- Sliding carrier for one gripping jaw of a self-centring chuck. A spiral moves it 52 mm outward.
- Datum: chuck's face z = 0; x outward from the carrier's centre, at 55.5 mm radius when nearly closed.
- Slot: 27 mm wide; ribs 19 mm apart from z -7 to -16; below them 28 mm wide, floor at z -26.
- Spiral: 10 mm lead, its radius growing anticlockwise seen from the chuck's front; lands 4.9 mm thick, top z -22.56, foot z -26.1. With the carrier at 55.5 mm, land centres lie from 57.5 to 97.5 mm radius.
- Gripping jaw, 97 mm long, reversible: underside z 0.5; 22 mm cross groove up to z 6; 11.96 mm lengthwise tongue down to z -2; M8 screws at x ±34, reaching z -11.5.
- Load: 20.5 kN outward at z 38; up to 1,000 N per mm on each rib.
- Three sister carriers have teeth offset by 2.5, 5 and 7.5 mm, so fitters must tell them apart. All four sit 90° apart around the spindle axis, and must clear each other when closed, with their centres at 55 mm radius.
- Chips and cutting fluid; 2,000 a year.

The load tips the carrier, and its lower flange hangs on the ribs. The flange is 5.8 mm thick with 1 mm root radii. With about 1,000 N per mm on each side, 2.2 mm from where the root radius starts, it sees some 400 MPa before the notch effect. That calls for 42CrMo4, milled, hardened to about 50 HRC and ground. The web is 16 mm wide, so 4 mm of steel remains beside each M8 thread.

Nine teeth at 10 mm pitch start at x -43, which puts them midway between the lands. They are 4.95 mm thick in a 5.1 mm groove. Each is a crescent, with an outer flank of R55 and an inner flank of R100. That passes both the tightest and the flattest turn of the spiral.

A 21.96 mm cross tenon takes the gripping load, and a 12 mm groove guides the tongue. One dot on each side of the web identifies the piece.

CAD program (FreeCAD, mm):

```python
"""Master jaw 1."""

from math import pi, sqrt
import FreeCAD as App
import Part
from FreeCAD import Vector

GUIDE_PLAY = 0.04
ROOT_FILLET = 0.5  # loaded roots of hardened pieces
DOT_D, DOT_T, DOT_PITCH = 3, 0.5, 4  # one to four dots pair each master jaw with its slot
EDGE = 0.5
JAW_ANGLES = (0, 90, 180, 270)
SLOT_W, RIB_GAP, TEE_W = 27, 19, 28
RIB_TOP = -7
RIB_BOTTOM = -16
LEAD = 10
SPIRAL_R = 57.5
JAW_R = 55.5
JAW_W = SLOT_W - GUIDE_PLAY
NOSE_W = 13
JOINT_Z, TENON_W, TENON_Z = 0.5, 22, 5.5
TONGUE_W, TONGUE_Z, JOINT_PLAY, JOINT_GAP = 12, -2, 0.04, 0.5
NECK_W, NECK_T = 3, 0.3  # grinding reliefs beside the tenon
TALL_Z = 45
SCREW_X = 34
JAW_TAP = 11
MASTER_L, GUIDE_FILLET, FLANGE_Z, TOOTH_Z = 94, 1, -21.8, -25.6  # master jaw inside its slot
GUIDE_OVERRUN = 0.5  # the ground flanks of its guide grooves run on past the ribs' corners
WEB_W = RIB_GAP - 2 * (GUIDE_OVERRUN + GUIDE_FILLET)
TEETH, TOOTH_W, TOOTH_ROUND_R, TOOTH_HOLLOW_R = 9, 4.95, 55, 100
TOOTH_SKEW = LEAD / (2 * pi)  # the spiral's centre of curvature lies this far beside the slot
M8 = (8, 13, 8, 6)


def dots(number):
    """Places along a row of dots."""
    return [(k - (number - 1) / 2) * DOT_PITCH for k in range(number)]


def tooth_x(number):
    """The middle of master jaw 1 to 4's first tooth: each lies a quarter of the lead further out."""
    return SPIRAL_R - JAW_R - (TEETH // 2 + 0.5) * LEAD + (number - 1) * LEAD / len(JAW_ANGLES)


def flank(x, radius, y):
    """The point at y on a tooth flank whose crest lies at x."""
    return Vector(x - radius + sqrt(radius**2 - (y - TOOTH_SKEW) ** 2), y, FLANGE_Z)


number = 1

end, side, nose = MASTER_L / 2, JAW_W / 2, NOSE_W / 2
guide, height = (RIB_TOP + RIB_BOTTOM) / 2, RIB_TOP - RIB_BOTTOM + GUIDE_PLAY
plan = [(end, side), (side - nose - end, side), (-end, nose), (-end, -nose),
        (side - nose - end, -side), (end, -side)]
flange = Part.Face(Part.makePolygon([Vector(x, y, FLANGE_Z) for x, y in plan + plan[:1]]))

# A crescent passes both the spiral's tightest and its flattest turn
crescents = []
for k in range(TEETH):
    x = tooth_x(number) + k * LEAD
    front, back = x + TOOTH_W / 2, x - TOOTH_W / 2
    front_points = [flank(front, TOOTH_ROUND_R, y) for y in (-TEE_W / 2, 0, TEE_W / 2)]
    back_points = [flank(back, TOOTH_HOLLOW_R, y) for y in (TEE_W / 2, 0, -TEE_W / 2)]
    outline = Part.Wire([
        Part.Arc(*front_points).toShape(),
        Part.LineSegment(front_points[-1], back_points[0]).toShape(),
        Part.Arc(*back_points).toShape(),
        Part.LineSegment(back_points[-1], front_points[0]).toShape(),
    ])
    crescents.append(Part.Face(outline).extrude(Vector(0, 0, TOOTH_Z - FLANGE_Z)))
teeth = flange.extrude(Vector(0, 0, TOOTH_Z - FLANGE_Z)).common(Part.makeCompound(crescents))

neck = Part.makeBox(
    TENON_W + 2 * NECK_W, JAW_W, NECK_T,
    Vector(-TENON_W / 2 - NECK_W, -side, JOINT_Z - NECK_T),
)
tenon = Part.makeBox(
    TENON_W - JOINT_PLAY, JAW_W, TENON_Z - JOINT_Z + NECK_T,
    Vector(-(TENON_W - JOINT_PLAY) / 2, -side, JOINT_Z - NECK_T),
)
jaw = flange.extrude(Vector(0, 0, JOINT_Z - FLANGE_Z)).cut(neck)
jaw = jaw.multiFuse([tenon] + teeth.Solids).removeSplitter()
roots = [
    e for e in jaw.Edges
    if isinstance(e.Curve, Part.Circle) and abs(e.CenterOfMass.z - FLANGE_Z) < 1e-3
]
jaw = jaw.makeFillet(ROOT_FILLET, roots)

# Guide grooves with broken edges and the jaw's dots, and the groove for the top jaw's tongue
groove = Part.makeBox(
    MASTER_L, JAW_W - WEB_W, height,
    Vector(-end, -(JAW_W - WEB_W) / 2, -height / 2),
)
groove = groove.makeFillet(GUIDE_FILLET, [e for e in groove.Edges if e.BoundBox.XLength > 1])
for z in (-height / 2, height / 2):
    broken_edge = Part.makePolygon([
        Vector(-end, EDGE, z),
        Vector(-end, 0, z + EDGE),
        Vector(-end, -EDGE, z),
        Vector(-end, 0, z - EDGE),
        Vector(-end, EDGE, z),
    ])
    groove = groove.fuse(Part.Face(broken_edge).extrude(Vector(MASTER_L, 0, 0)))
for y in (-side, side):
    jaw = jaw.cut(groove.translated(Vector(0, y, guide)))
for y in (-WEB_W / 2, WEB_W / 2):
    for x in dots(number):
        jaw = jaw.cut(
            Part.makeCylinder(DOT_D / 2, 2 * DOT_T, Vector(x, y - DOT_T, guide), Vector(0, 1, 0))
        )
tongue_groove = Part.makeBox(
    MASTER_L, TONGUE_W, TALL_Z,
    Vector(-end, -TONGUE_W / 2, TONGUE_Z - JOINT_GAP),
)
jaw = jaw.cut(tongue_groove)
for x in (-SCREW_X, SCREW_X):
    jaw = jaw.cut(
        Part.makeCylinder(M8[0] / 2, JAW_TAP, Vector(x, 0, TONGUE_Z - JOINT_GAP), Vector(0, 0, -1))
    )

result = jaw.removeSplitter()
Part.show(result)
```
